In the switch mechanism, an inner plate carries one end of a crank's shaft and of its spring's trunnion. Three pillars must hold this plate parallel to the side plate, 71 mm away. There are two such sets in a switch, which makes 1,800 pillars a year.

Both plates are 3 mm steel. The inner plate has 8 mm holes, the side plate 6.2 mm holes for M6 x 12 screws from outside. Seen from the crank's shaft, the pillars stand at (-17, -14), (33, 72) and (0, -50) mm.

Two things limit the room. The crank's hub, 29 mm across, turns about the shaft, and the toggle spring swings to within 6.9 mm of the second pillar's axis. A sliding plate also passes 0.5 mm outside the inner plate, over that same pillar.

The spring pushes shaft and trunnion apart with up to 1,080 N. Most of this stays within the plates, but it also tries to twist the inner plate with up to 16 N m.

Three pillars set the distance between two plates, so what matters is the length from the shoulder to the far end, and square faces. Turning gives both, and free-cutting bright bar needs no work on its outside.

The body is 10 mm across and 71 mm long. That diameter leaves 1.9 mm to the swinging spring and 2.5 mm to the crank's hub.

At the inner plate there is no room for a screw head, as another plate slides 0.5 mm away. The pillar therefore ends in a spigot 8.04 mm across and 3 mm long, which is pressed into the 8 mm hole and finishes flush. A 0.3 mm chamfer starts it.

The other end has an M6 thread 13 mm deep. The screw passes through 3 mm of plate and uses 9 mm of it, so it clamps before it reaches the bottom. The plate with its three pillars can thus be put on and screwed down from the side plate's outside. The steel is blackened.

CAD program (build123d, mm):

```python
"""Pillar."""

from build123d import *

UP = (Align.CENTER, Align.CENTER, Align.MIN)
MECH_W = 85
SIDE_T = 3
MECH_IN = MECH_W / 2 - SIDE_T
INNER_X = -34.5
PILLAR_D = 10
PILLAR_END = 8
PILLAR_THREAD = 13


def disc(diameter, at=(0, 0)):
    with BuildSketch() as shape:
        with Locations(at):
            Circle(diameter / 2)
    return shape.sketch


def prism(sketch, start, end, plane=Plane.XY, draft=0):
    """The sketch drawn out along the plane's normal; with draft it narrows toward end."""
    with BuildPart() as solid:
        for face in sketch.faces():
            face = face if face.normal_at().Z * (end - start) > 0 else -face
            extrude(plane.offset(start) * face, abs(end - start), taper=draft)
    return solid.part


length = MECH_IN - INNER_X
with BuildPart() as pillar:
    Cylinder((PILLAR_END + 0.04) / 2, SIDE_T, align=UP)  # pressed into the inner plate
    chamfer(pillar.edges().sort_by(Axis.Z)[0], 0.3)
    add(prism(disc(PILLAR_D), SIDE_T, length))
    with Locations((0, 0, length)):
        Hole(3, PILLAR_THREAD)

result = pillar.part
```
